The two side plates of a robot's shin stand 41 mm apart, inner face to inner face, and need a tie at mid-length so that they work as one frame when the foot is dragged sideways. From the shin's middle line each plate has two 2.6 mm holes at ±12.5 mm, on one level, and 2.2 mm tapping screws reach 5.7 mm inward through them. When the knee folds, the thigh comes down towards this place, so the tie should be shallow along the shin. Thirty are made a year.

Four screw points in two opposite rows suggest an H. Two bars, 5.5 mm square and 41 mm long, run straight from plate to plate behind the screws, and a 6 mm wide link joins them, so that they cannot skew. Fillets of 4 mm fill the corners where a sideways pull would start a crack.

Along the shin the whole part is only 5.5 mm deep, which leaves the folding thigh its room. That is also how it prints: flat, in ABS, with no support, and with the layers running along the bars.

The pilot holes are drilled afterwards, 1.7 mm wide and 8 mm deep. They leave 1.9 mm of wall on each side and more depth than the 5.7 mm that the screw uses.

The part in FreeCAD (millimetres):

```python
"""Shin brace. An H that ties the two plates at mid-shin."""

import FreeCAD as App
import Part
from FreeCAD import Vector

PILOT_D, PILOT_DEPTH = 1.7, 8
HORN_Z = 20.5
BRACE_X = 12.5
BRACE_BAR = 5.5
BRACE_LINK = 6

bars = [
    Part.makeBox(BRACE_BAR, 2 * HORN_Z, BRACE_BAR, Vector(x - BRACE_BAR / 2, -HORN_Z, -BRACE_BAR / 2))
    for x in (BRACE_X, -BRACE_X)
]
link = Part.makeBox(2 * BRACE_X, BRACE_LINK, BRACE_BAR, Vector(-BRACE_X, -BRACE_LINK / 2, -BRACE_BAR / 2))
brace = link.multiFuse(bars).removeSplitter()

# the four upright edges where the link meets the bars
corners = [
    e for e in brace.Edges
    if abs(e.CenterOfMass.z) < 0.01 and abs(e.CenterOfMass.y) < BRACE_LINK
]
brace = brace.makeFillet(4, corners)

pilots = [
    Part.makeCylinder(PILOT_D / 2, PILOT_DEPTH, Vector(x, s * HORN_Z, 0), Vector(0, -s, 0))
    for x in (BRACE_X, -BRACE_X) for s in (1, -1)
]
brace = brace.cut(pilots)

result = brace
Part.show(result)
```
